This housing is the moving half of a welding robot's bending wrist joint. Datum: the crossing of the bending axis (y) and the tool axis (x).

- Reducer output: face at y = −16, a 100 mm register, eight M6 threads on a 72 mm circle. The fixed wrist body ends at y = −24.
- Motor, fitted as a unit from the +y side: a 108 mm shoulder seats at y = 38, held by four M4 on a 99 mm circle; a 91 mm cup reaches to y = 2. Its 54 mm rotor hub runs on into the reducer.
- Hand, on a face at x = 82: M6 at (y, z) = (−10, ±31) and (20, ±27), 6 mm dowels at (62, ±29).
- A cover seats at y = 76.
- Mastering: a 4 mm pin hole in the rim, radial from the −z side at x = 0. The fixed wrist body has its fellow at y = −32; pins in the two are in line at the joint's zero.

Behind the axis, stay within 85 mm of it. Peak torque is 280 Nm; the payload can also bend the joint sideways with 94 Nm. Weight here loads every joint behind it. 150 a year, amid spatter.

Low weight and a hollow shape at 150 a year point to a sand casting in A356, milled from three sides, reamed from a fourth for the mastering hole, tumbled and painted.

The inside is a stepped bore that opens toward the motor, so the pattern forms it without a core. The steps are 108 mm for the motor's shoulder, 91 mm for its cup and 83 mm down to the web. That last bore leaves room for the heads of the reducer's screws, which are bare once the motor is out.

The web is 8 mm thick and carries the full 280 Nm. A 56 mm hole lets the rotor hub through. On its other side a 6 mm deep register centres the housing on the reducer, and the rim stops 2 mm short of the fixed wrist body.

Outside, the body is round about the bending axis and flat toward the hand. A 160 mm collar closes it at the wrist. About 6.5 mm of wall remains round the open end.

CAD program (CadQuery, mm):

```python
"""Swing housing."""

import math
import cadquery as cq

STOCK, DRAFT = 3, 1.5  # machining stock and pattern draft of the castings
PITCH = {3: 0.5, 4: 0.7, 5: 0.8, 6: 1, 8: 1.25, 10: 1.5, 12: 1.75, 16: 2, 20: 2.5}
CORE = {3: 2.5, 4: 3.3, 5: 4.2, 6: 5, 8: 6.8, 10: 8.5, 12: 10.2, 16: 14, 20: 17.5}
CLEAR = {3: 3.4, 4: 4.5, 5: 5.5, 6: 6.6, 8: 9, 10: 11, 12: 13.5, 20: 22}
ZERO_HOLE = (4, 4)  # reamed on both sides of each axis: pins in the pair are in line at its zero
MILLED_PLAY, TURNED_PLAY = 0.1, 0.05  # a seat is this much over the size of the pilot that it takes
WAVE_OUTPUT, WAVE_OUTPUT_CIRCLE = 100, 72  # this joint's reducer
WAVE_SCREWS = 8
DOME_R = 80
WAVE_5 = -16
SWING_R, SWING_FROM, SWING_TO, SWING_FACE, SWING_HALF, SWING_WEB = 62, -22, 76, 82, 47, -8
STATOR_D = 85
STATOR_Y = 2
SHIELD_D = 108
SHIELD_Y = 38
SHIELD_CIRCLE = 99
STATOR_CUP = 91
HAND_PINS = [(62, 29), (62, -29)]
SWING_PAD, SWING_PAD_X, SWING_PAD_TO = (42, 2.5), 44, 58  # raised panel on the swing housing: length and height
HAND_SCREWS = [(-10, 31), (-10, -31), (20, 27), (20, -27)]


def box(w, h, r=0, at=(0, 0)):
    return [(at[0] + i * w / 2, at[1] + j * h / 2, r) for i, j in ((-1, -1), (1, -1), (1, 1), (-1, 1))]


def outline(workplane, points):
    """A closed polygon; a third number rounds that corner."""
    spots, runs = [cq.Vector(p[0], p[1]) for p in points], []
    for k, p in enumerate(spots):
        r = points[k][2] if len(points[k]) > 2 else 0
        if not r:
            runs.append([(p.x, p.y)])
            continue
        a = (spots[k - 1] - p).normalized()
        b = (spots[(k + 1) % len(spots)] - p).normalized()
        half = a.getAngle(b) / 2
        reach = r / math.tan(half)
        run = [p + a * reach, p + (a + b).normalized() * (r * (1 / math.sin(half) - 1)), p + b * reach]
        runs.append([(v.x, v.y) for v in run])
    sketch = workplane.moveTo(*runs[0][-1])
    for run in runs[1:] + runs[:1]:
        sketch = sketch.lineTo(*run[0])
        if len(run) > 1:
            sketch = sketch.threePointArc(run[1], run[2])
    return sketch.close()


def tapped(d, depth):
    """A blind thread is drilled three pitches deeper."""
    r, core = d / 2, CORE[d] / 2
    floor = -depth - 3 * PITCH[d]
    return (
        cq.Workplane("XZ")
        .polyline([(0, floor - 0.18 * CORE[d]), (core, floor), (core, -depth), (r, -depth), (r, 0), (0, 0)])
        .close()
        .revolve(360, (0, 0), (0, 1))
        .val()
    )


def swing_outline(less=0):
    """Round about the bending axis, and flat toward the hand."""
    r, face = SWING_R - less, SWING_FACE + STOCK + 1.5 - less
    lean = math.atan2(SWING_R - SWING_HALF, SWING_FACE)
    back = r * (1 + math.sin(lean)) / math.cos(lean)
    front = (r - face * math.sin(lean)) / math.cos(lean)
    return [(face, -front, 6), (face, front, 6), (-r, back, r - 0.01), (-r, -back, r - 0.01)]


parting = SWING_FROM + 6

# casting
dome = outline(
    cq.Workplane("XY"),
    [
        (0, SWING_FROM - STOCK),
        (DOME_R - 0.3, SWING_FROM - STOCK),
        (DOME_R, parting),
        (DOME_R - 0.3, parting + 8, 6),
        (SWING_R - 2, parting + 26),
        (0, parting + 26),
    ],
).revolve(360, (0, 0), (0, 1))

# an outline at the parting, drawn in toward both ends
across = cq.Plane((0, parting, 0), (1, 0, 0), (0, 1, 0))
upper = outline(cq.Workplane(across), swing_outline(-1)).extrude(SWING_TO + STOCK - parting, taper=DRAFT)
lower = outline(cq.Workplane("XZ", origin=(0, parting, 0)), swing_outline(-1)).extrude(
    parting - SWING_FROM + STOCK, taper=DRAFT
)

flank = cq.Plane((0, parting, 0), (SWING_FACE, 0, SWING_HALF - SWING_R), (0, 1, 0))
pad = outline(
    cq.Workplane(flank), box(SWING_PAD[0], 12, 2, (SWING_PAD_X - 11, 5 - SWING_R - SWING_PAD[1]))
).extrude(SWING_PAD_TO - parting, taper=DRAFT)

casting = dome.union(upper).union(lower).union(pad)

# both ends and the hand's face, machined flat
piece = casting.intersect(
    cq.Workplane("XY", origin=(-DOME_R - STOCK, SWING_FROM, 0)).box(
        DOME_R + STOCK + SWING_FACE,
        SWING_TO - SWING_FROM,
        2 * (DOME_R + STOCK),
        centered=(False, False, True),
    )
)

# bores along the bending axis, with their lead-in chamfers
output_r = (WAVE_OUTPUT + MILLED_PLAY) / 2
cup_r = (STATOR_CUP + TURNED_PLAY) / 2
shield_r = (SHIELD_D + MILLED_PLAY) / 2
stator_r = STATOR_D / 2 - 1
piece = piece.cut(
    cq.Workplane("XY")
    .polyline([
        (0, SWING_FROM),
        (output_r + 1, SWING_FROM),
        (output_r, SWING_FROM + 1),
        (output_r, WAVE_5),
        (28, WAVE_5),
        (28, SWING_WEB),
        (stator_r, SWING_WEB),
        (stator_r, STATOR_Y - 1),
        (cup_r, STATOR_Y - 1),
        (cup_r, SHIELD_Y - 0.5),
        (cup_r + 0.5, SHIELD_Y),
        (shield_r, SHIELD_Y),
        (shield_r, SWING_TO - 1),
        (shield_r + 1, SWING_TO),
        (0, SWING_TO),
    ])
    .close()
    .revolve(360, (0, 0), (0, 1))
)

# screws of the reducer's output
piece = piece.cut(
    cq.Workplane("XZ", origin=(0, WAVE_5, 0))
    .polarArray(WAVE_OUTPUT_CIRCLE / 2, 180 / WAVE_SCREWS, 360, WAVE_SCREWS)
    .circle(CLEAR[6] / 2)
    .extrude(-(SWING_WEB - WAVE_5 + 2))
)

# screws of the shield
shield_tap = tapped(4, 10)
piece = piece.cut(
    cq.Workplane("ZX", origin=(0, SHIELD_Y, 0))
    .polarArray(SHIELD_CIRCLE / 2, 45, 360, 4)
    .eachpoint(lambda loc: shield_tap.moved(loc), True)
)

# screws and pins of the hand
hand_tap = tapped(6, 14)
hand_face = cq.Workplane("YZ", origin=(SWING_FACE, 0, 0))
piece = piece.cut(hand_face.pushPoints(HAND_SCREWS).eachpoint(lambda loc: hand_tap.moved(loc), True))
piece = piece.cut(hand_face.pushPoints(HAND_PINS).circle(3).extrude(-9))

# a mastering hole, radial to its axis
zero_r, zero_depth = ZERO_HOLE[0] / 2, ZERO_HOLE[1]
piece = piece.cut(
    cq.Workplane("XZ", origin=(0, parting, -DOME_R))
    .polyline([
        (0, -1),
        (zero_r, -1),
        (zero_r, zero_depth),
        (zero_r - 0.15, zero_depth),
        (0, zero_depth + 0.6 * (zero_r - 0.15)),
    ])
    .close()
    .revolve(360, (0, 0), (0, 1))
)

result = piece
```
